A motor boom is screwed onto a drone's thin left front wing, and the wing needs something solid inside to take one of the screws. Take the inboard face of the nearest outboard rib and the axis of the 24 mm carbon spar as datums. The spar is ground to 0.2 mm under the measured bore that takes it, which leaves room for glue. The boom's seat is the top of a saddle on the wing, and lies 24.5 mm above the spar's axis at the screw. At the boom's seat, the M6 screw's axis lies 22 mm inboard of that face and 34 mm aft of the spar. It leans about 8° off square to the wing, with its top inboard. The screw goes into a steel sleeve nut with a 9 mm barrel, put in from below, whose flange of 16 × 2 mm bears upward 33 mm under the boom's seat. The nut is glued in, so that it can't turn, before the wing's lower skin closes over it. The wing is about 30 mm deep inside and tapers both ways. An elevator's bay begins behind. The boom pulls up with about 400 N at peak thrust. We need 40 a year.

The filler must touch both skins, which curve and taper, and hold a bore that is square to neither. At 40 a year, sintered nylon gives that shape without a tool, and it is ready to bond.

The block runs 43 mm along the wing, up to the rib, and about 67 mm fore and aft. It starts 19 mm ahead of the spar's axis, so it wraps the spar fully and passes the pull into it as well as into the skins. It stops 34 mm ahead of the elevator's hinge.

The barrel's hole is 9.1 mm. From below, a 16.5 mm counterbore lets the flange in, so the nut is pulled against nylon and not out of it. The flange's ring has 136 mm², so 400 N presses with 3 MPa. About 14 mm of nylon stays between counterbore and spar.

CAD program (CadQuery, mm):

```python
"""Left front hard point, as it lies in the wing: x toward the left wing tip from the aircraft's middle, y aft from its nose, z up from the wing's chord plane.

The brief's datums are the rib's face, 583 along ELEVATOR_LINE, and the spar's axis, SPAR_LINES["front"].
"""

import math
import cadquery as cq

SKIN = {1: 1.2, -1: 0.8}  # wall of a wing's upper skin, which flight compresses, and of its lower one
BOND = 0.08  # glue line between a skin and what it is bonded to
EDGE_LAND = 0.6  # half the thickness of a trailing edge
SHARE = {1: 0.64, -1: 0.36}  # of the thickness, above and below the chord plane
FRONT_Z, FRONT_INCIDENCE, FRONT_DIHEDRAL = 491, 3.5, -2.85
FRONT_WING = [(110, 165, 440, 930, 150), (190, 182, 430, 850, 122), (250, 188, 400, 785, 94), (350, 182, 320, 575, 62), (450, 165, 262, 428, 45),
              (540, 144, 228, 385, 38), (780, 86, 156, 298, 34), (1032, 20, 78, 206, 32), (1340, -76, -22, 94, 28), (1620, -165, -115, -8, 24.5),
              (1660, -175, -127, -23, 23), (1690, -178, -133, -33, 21), (1715, -170, -130, -42, 17.5), (1735, -150, -118, -48, 13), (1755, -104, -88, -53, 6), (1765, -63, -60, -54, 2)]
FRONT_PLANE = cq.Location((0, 0, FRONT_Z), (1, 0, 0), -FRONT_INCIDENCE) * cq.Location((0, 0, 0), (0, 1, 0), -FRONT_DIHEDRAL)
HINGE_RISE = 2.5  # a wing's hinge above its chord plane
ELEVATOR_AT, ELEVATOR_SWEEP = (525, 350), -20
BOOM_X, BOOM_Z, BOOM_CANT = 1032, 500, 5
BOOM_PLANE = cq.Location((BOOM_X, 0, BOOM_Z), (0, 1, 0), -BOOM_CANT) * cq.Location((0, 0, -BOOM_Z))


def spot(place, x=0, y=0, z=0):
    return cq.Vector(*(place * cq.Location((x, y, z))).toTuple()[0])


def between(rows, x):
    """The row at x, on curves that pass through the given rows and never overshoot them."""
    knots = [r[0] for r in rows]
    k = min(max(sum(knot <= x for knot in knots) - 1, 0), len(rows) - 2)
    step = knots[k + 1] - knots[k]
    t = (x - knots[k]) / step

    def slope(j, i):
        sides = [(knots[n + 1] - knots[n], (rows[n + 1][i] - rows[n][i]) / (knots[n + 1] - knots[n])) for n in (j - 1, j) if 0 <= n < len(rows) - 1]
        (g, p), (h, q) = sides[0], sides[-1]
        return 3 * (g + h) / ((2 * h + g) / p + (h + 2 * g) / q) if p * q > 0 else 0

    return [(1 + 2 * t) * (1 - t) ** 2 * rows[k][i] + t * t * (3 - 2 * t) * rows[k + 1][i] + step * t * (1 - t) * ((1 - t) * slope(k, i) - t * slope(k + 1, i))
            for i in range(1, len(rows[0]))]


def foil_height(rows, x, y, share):
    """How high a wing stands over its chord plane at x, y."""
    lead, crest, trail, thick = between(rows, x)
    u = 0.3 * max(y - lead, 0) / (crest - lead) if y < crest else 0.3 + 0.7 * (y - crest) / (trail - crest)
    return share * thick * (2.969 * math.sqrt(u) - 1.26 * u - 3.516 * u**2 + 2.843 * u**3 - 1.036 * u**4) + EDGE_LAND * u**2  # NACA four-digit


def foil_point(rows, x, part, share, depth):
    """(y, height) at x, part of the way from the leading edge (0) to the trailing edge (1), and depth under the skin."""
    def outside(x, part):
        lead, _, trail, _ = between(rows, x)
        y = lead + (trail - lead) * (1 - math.cos(2.6 * part)) / (1 - math.cos(2.6))
        return y, foil_height(rows, x, y, share)

    over = x
    for _ in range(3):
        (y, z), (y1, z1), (y2, z2) = outside(over, part), outside(over - 0.05, part), outside(over, part + 1e-4)
        out = ((y - y1) * (z2 - z) - (z - z1) * (y2 - y), 0.05 * (z - z2), 0.05 * (y2 - y))
        step = [depth * v / math.hypot(*out) for v in out]
        y, z, over = y - step[1], z - step[2], min(x + step[0], rows[-1][0])
    return y, z


def run_out(height, inside, outside):
    """Where a height falls to nothing, between two places."""
    for _ in range(22):
        middle = (inside + outside) / 2
        inside, outside = (middle, outside) if height(middle) > 0 else (inside, middle)
    return inside


ELEVATOR_LINE = cq.Location((*ELEVATOR_AT, HINGE_RISE), (0, 0, 1), ELEVATOR_SWEEP)

SPAR_RISE, FIT = 4, 0.1  # a spar's axis above the chord plane, and the play of pins and tubes
SPAR_LINES = {"front": cq.Location((262, 328, SPAR_RISE), (0, 0, 1), -18)}
SPAR_D = 24  # front middle spar
RIB_T = 2
RIB_AT = 584
SEAT = cq.Location((0, 111, 461), (1, 0, 0), -5)  # the saddle's top, at the front screw
ANCHOR = (9, 35, 16, 2)  # flanged steel sleeve nut M6: barrel, length, flange and its thickness


def section_line(frame, s, side, u0, u1, count=8):
    """The inside of one skin where the plane at s along that frame cuts it, from u0 to u1 (aft along the frame's y)."""
    origin, back = spot(frame), frame.inverse
    along = spot(frame, 1) - origin
    reach = origin.dot(along) + s

    def point(part):
        x = origin.x + s * along.x
        for _ in range(6):
            y, z = foil_point(FRONT_WING, x, part, SHARE[side], SKIN[side] + BOND)
            x += 0.8 * ((reach - y * along.y) / along.x - x)
        return spot(back, x, y, side * z)

    first = run_out(lambda p: point(p).y - u0, 0.9, 0)
    last = run_out(lambda p: u1 - point(p).y, 0.1, 1)
    points = [point(first + (last - first) * k / count) for k in range(count + 1)]
    return [spot(frame, s, p.y, p.z) for p in points]


def spar_y(frame, s):
    """Where the spar crosses the plane at s along that frame."""
    line = frame.inverse * SPAR_LINES["front"]
    start = spot(line)
    way = spot(line, 1) - start
    return start.y + way.y * (s - start.x) / way.x


def wing_block(frame, s0, s1, u0, u1):
    """A block that fills the wing between two sections, bored for the spar."""
    wires = []
    for s in (s0, s1):
        over, under = (section_line(frame, s, side, u0, u1) for side in (1, -1))
        wires.append(cq.Wire.assembleEdges([
            cq.Edge.makeSpline(over),
            cq.Edge.makeLine(over[-1], under[-1]),
            cq.Edge.makeSpline(under[::-1]),
            cq.Edge.makeLine(under[0], over[0]),
        ]))
    spar = cq.Workplane("YZ").circle(SPAR_D / 2).extrude(1500, both=True).val().moved(SPAR_LINES["front"])
    return cq.Workplane(obj=cq.Solid.makeLoft(wires, True)).cut(spar)


def anchor_hole(place):
    """An anchor nut goes in from below, and its flange bears under what it passes."""
    barrel, length, flange, lip = ANCHOR
    hole = (
        cq.Workplane("XY", origin=(0, 0, 1)).circle((barrel + FIT) / 2).extrude(-(length + 1))
        .union(cq.Workplane("XY", origin=(0, 0, lip - length)).circle((flange + 0.5) / 2).extrude(-20))
    )
    return hole.val().moved(place)


end = RIB_AT - RIB_T / 2 - BOND
block = wing_block(ELEVATOR_LINE, 540, end, spar_y(ELEVATOR_LINE, end) - 19, -34)
result = block.cut(anchor_hole(FRONT_PLANE.inverse * BOOM_PLANE * SEAT))
```
